- Line or neutral pin in the cord socket of a mains adapter; it passes 10 A at 250 V.
- Datum: the socket's floor, on the blade's centre line.
- Above the floor: a blade of 2 x 4 mm, 12 mm long, that enters a standard C13 connector between sprung leaves.
- Below the floor: glass-filled plastic is moulded round it down to 7.1 mm.
- A stranded copper wire of 1.5 mm², 1.4 mm across its core, joins it 14.4 mm below the floor and 0.8 mm behind the centre line, clear of a wire that passes in front. The joint is made by hand with heat, after the plastic is moulded.
- Plugging may put 50 N on one pin, either way.
- It may reach 20 mm below the floor.
- Blade temperature up to 70 °C.
- The stamping dies can't coin. 400,000 a year.

At 400,000 a year a flat pin suits a progressive die, so everything but the tip is an outline in 2 mm brass strip. Nickel plating protects the blade. The tip narrows to 2.6 x 1 mm to part the connector's leaves. Its flat faces are ground, as the die can't coin them.

Shoulders carry the plugging force into the plastic. Pushed down, the blade bears on the 2.4 mm waist's shoulders: 50 / 3.2 = 16 MPa. Pulled up, the 6 mm collar bears on 7.2 mm², which gives 7 MPa.

Below the collar a neck 2.4 mm wide slows the heat of soldering on its way to the plastic. Even here 10 A meets 4.8 mm², about 2 A/mm².

The eye is 6 mm wide. Its 2 mm hole is as wide as the strip is thick, and leaves 2 mm at either side. The eye is set back 0.8 mm to clear the passing wire, and the collar is in line with it.

The model, in CadQuery:

```python
"""Pin."""

from math import radians, tan
import cadquery as cq

PIN_T = 2
PIN_W = 4
PIN_L = 12
TIP_L, TIP_W, TIP_T, TIP_ANGLE = 1.8, 2.6, 1, 15
NECK_W, NECK_Y, COLLAR_Y, COLLAR_L, PIN_R = 2.4, -2.8, -7.6, 2, 0.25
EYE_W, EYE_R, EYE_HOLE = 6, 2.5, 2
EYE = (0.8, -14.4)


def pin_outline(length, eye):
    """Corners: a blade, a waist and a collar that the moulded plastic closes round, and a solder eye on a neck that keeps the heat off."""
    def side(s):
        blade, neck, rim, y, top = s * PIN_W / 2, s * NECK_W / 2, eye[0] + s * EYE_W / 2, eye[1], COLLAR_Y + COLLAR_L
        steps = [(blade, NECK_Y), (neck, NECK_Y), (neck, top), (rim, top), (rim, COLLAR_Y), (neck, COLLAR_Y), (neck, y + EYE_W / 2)]
        return [(s * TIP_W / 2, length), (blade, length - TIP_L), *steps, (rim, y + NECK_W / 2), (rim, y - EYE_W / 2)]
    return side(1)[::-1] + side(-1)


def make_pin(length=PIN_L, eye=EYE):
    taper = (PIN_T - TIP_T) / 2 / tan(radians(TIP_ANGLE))
    eye_top = eye[1] + NECK_W  # between the corners of the eye and those of the neck
    pin = (
        cq.Workplane("XY")
        .polyline(pin_outline(length, eye)).close()
        .extrude(PIN_T / 2, both=True)
        .edges("|Z").filter(lambda e: eye_top < e.Center().y < 0).fillet(PIN_R)
        .edges("|Z").filter(lambda e: e.Center().y < eye_top).fillet(EYE_R)
    )
    hole = cq.Workplane("XY").moveTo(*eye).circle(EYE_HOLE / 2).extrude(PIN_T, both=True)
    # the tip is tapered on its flat faces too
    tip = (
        cq.Workplane("YZ")
        .polyline([(length, TIP_T / 2), (length, PIN_T / 2), (length - taper, PIN_T / 2)]).close()
        .extrude(PIN_W, both=True)
    )
    return pin.cut(hole).cut(tip).cut(tip.mirror("XY"))


result = make_pin()
```
